- Encloses the spinning blades under a robotic mower. Grass must reach them from the front; a 12 mm test finger must not.
- Datum: the cutter's axis, and the lower end of the motor cup's four bosses. Depths count downward.
- Fixing: the bosses are 6 mm wide, on a 49 mm circle, with pilots for 2.9 mm screws.
- A rubber lip, 1.6 mm thick, lies under the cup's wall at 28 to 30 mm radius. That wall ends 1.3 mm above the datum, and the guard must squeeze the lip against it.
- Inside: blades sweep 90 mm radius at 25.5 mm depth. The hub's flange has 18 mm radius, from 7.5 to 12.5 mm depth. The blade disc under it rises to 12.5 mm depth, out to 21 mm radius.
- Outside: the casters swing to within 124 mm of the axis.
- Two housing screws, 84 mm to the left and right, must stay reachable from below.
- Load: a stone in front, pushed with up to 114 N.
- Wet grass and grit; 20,000 a year.

The shape is a shallow bell. Its skirt stands 3.5 mm outside the blades' tips and reaches 5 mm below them. PP-GF30 is stiff, takes up no water and suits injection moulding.

Eighteen notches at the front, 6° apart, let the grass in. They narrow from 4 mm at the edge to 3.4 mm. Notches 8 mm wide would stop the 12 mm shank of a finger but not its slimmer tip, and the blades pass only 6 mm behind the notches' outer face, where ISO 13857 asks for at least 20 mm behind slots wider than 6 mm. Behind slots of up to 4 mm, 2 mm is enough. At 10° apart, notches this narrow would open only a quarter of the front to the grass; at 6° they open two fifths. They are open below, and the mould's core forms them without side actions.

A stone would catch on bare teeth 2.4 mm thick. Each of the nineteen therefore carries an upright fin that stands 9 mm proud and runs up into the bell's flank, which spreads the push.

The flat top, 2.5 mm thick, squeezes the rubber lip to 1.3 mm. A low ring on it centres the guard between the four bosses. Below, a collar surrounds the hub's flange with a gap of 1.6 mm, which keeps long grass from winding in.

A driver reaches the two housing screws through 9 mm holes.

CAD program (CadQuery, mm):

```python
"""Blade guard, about the cutter's axis. z points up and the front is at -x; the brief's datum lies at z = CUP_Z, which is 77.5."""

from math import radians, tan
import cadquery as cq

FINE = tan(radians(0.6))  # ribs, bosses and bores
CLEAR_3 = 3.4
LAWN = 12  # level of the turf
SHELL_SCREWS = [(x, s * y) for x, y in ((-276, 96), (-165, 84), (-38, 75), (68, 68)) for s in (1, -1)]
CUTTER_X = -165
BLADE_Z = LAWN + 40
DISC_Z = BLADE_Z + 1
DISC_DISH = 9
HUB_Z = DISC_Z + DISC_DISH + 3
GUARD_R, GUARD_Z = 96, BLADE_Z + 23
CUP_Z = GUARD_Z + 2.5
GUARD_NOTCHES, GUARD_PITCH, GUARD_FIN_R = 18, 6, 105


def outline(corners):
    """The sketch through corners (x, y, radius), anticlockwise."""
    sketch = cq.Sketch().polygon([c[:2] for c in corners + corners[:1]])
    for x, y, *radius in corners:
        if radius:
            sketch = sketch.vertices(cq.selectors.NearestToPointSelector((x, y, 0))).fillet(radius[0]).reset()
    return sketch


def spun(profile):
    """The profile (r, z, radius) revolved about the cutter's axis."""
    return cq.Workplane("XZ").placeSketch(outline(profile)).revolve(360, (0, 0, 0), (0, 1, 0))


def turned(body, step):
    """The body turned from +x to the front, and on by so many pitches."""
    return body.rotate((0, 0, 0), (0, 0, 1), 180 + GUARD_PITCH * step)


def make_blade_guard():
    guard = spun([(19.6, HUB_Z + 2), (21.2, HUB_Z + 2), (21.4, GUARD_Z), (67.6, GUARD_Z, 6), (GUARD_R - 2.8, GUARD_Z - 9, 2), (GUARD_R - 2.4, BLADE_Z - 5), (GUARD_R, BLADE_Z - 5), (GUARD_R - 0.4, GUARD_Z - 7.2, 4), (68, CUP_Z, 8), (19.8, CUP_Z)])

    # They let the grass in at the front. The blades pass 6 mm behind their outer face, so they are no wider than 4 mm, which keeps a fingertip out.
    notch = (
        cq.Workplane("YZ", origin=(88, 0, 0))
        .placeSketch(outline([(-2, BLADE_Z - 6), (2, BLADE_Z - 6), (1.7, BLADE_Z + 7, 1.5), (-1.7, BLADE_Z + 7, 1.5)]))
        .extrude(12)
    )
    for k in range(GUARD_NOTCHES):
        guard = guard.cut(turned(notch, k - (GUARD_NOTCHES - 1) / 2))

    # a fin on each tooth takes the push of a stone: 114 N at its foot bend fin and tooth with 22 MPa where the notches end
    root = 1 + FINE * (GUARD_Z - BLADE_Z + 6)
    rib = (
        cq.Workplane("YZ", origin=(80, 0, 0))
        .polyline([(-root, BLADE_Z - 6), (root, BLADE_Z - 6), (1, GUARD_Z), (-1, GUARD_Z)])
        .close()
        .extrude(35)
    )
    fin = (
        cq.Workplane("XZ")
        .placeSketch(outline([(GUARD_R - 1.2, BLADE_Z - 5), (GUARD_FIN_R, BLADE_Z - 5), (GUARD_FIN_R - 0.4, BLADE_Z + 9, 4), (GUARD_R - 6, GUARD_Z - 6), (GUARD_R - 1.7, GUARD_Z - 9)]))
        .extrude(3, both=True)
        .intersect(rib)
    )
    for k in range(GUARD_NOTCHES + 1):
        guard = guard.union(turned(fin, k - GUARD_NOTCHES / 2))

    # its pilot between the cup's bosses
    guard = guard.union(spun([(19.8, CUP_Z), (21.4, CUP_Z), (21.35, CUP_Z + 1.8), (20.9, CUP_Z + 2.3), (19.85, CUP_Z + 2.3)]))

    screws = cq.Workplane("XY", origin=(0, 0, GUARD_Z - 1)).polarArray(49 / 2, 45, 360, 4).circle(CLEAR_3 / 2).extrude(4.5)
    # a driver reaches two shell screws through these
    drivers = (
        cq.Workplane("XY", origin=(0, 0, BLADE_Z))
        .pushPoints([(0, y) for x, y in SHELL_SCREWS if x == CUTTER_X])
        .circle(9 / 2)
        .extrude(CUP_Z + 1 - BLADE_Z)
    )
    return guard.cut(screws).cut(drivers)


result = make_blade_guard()
```
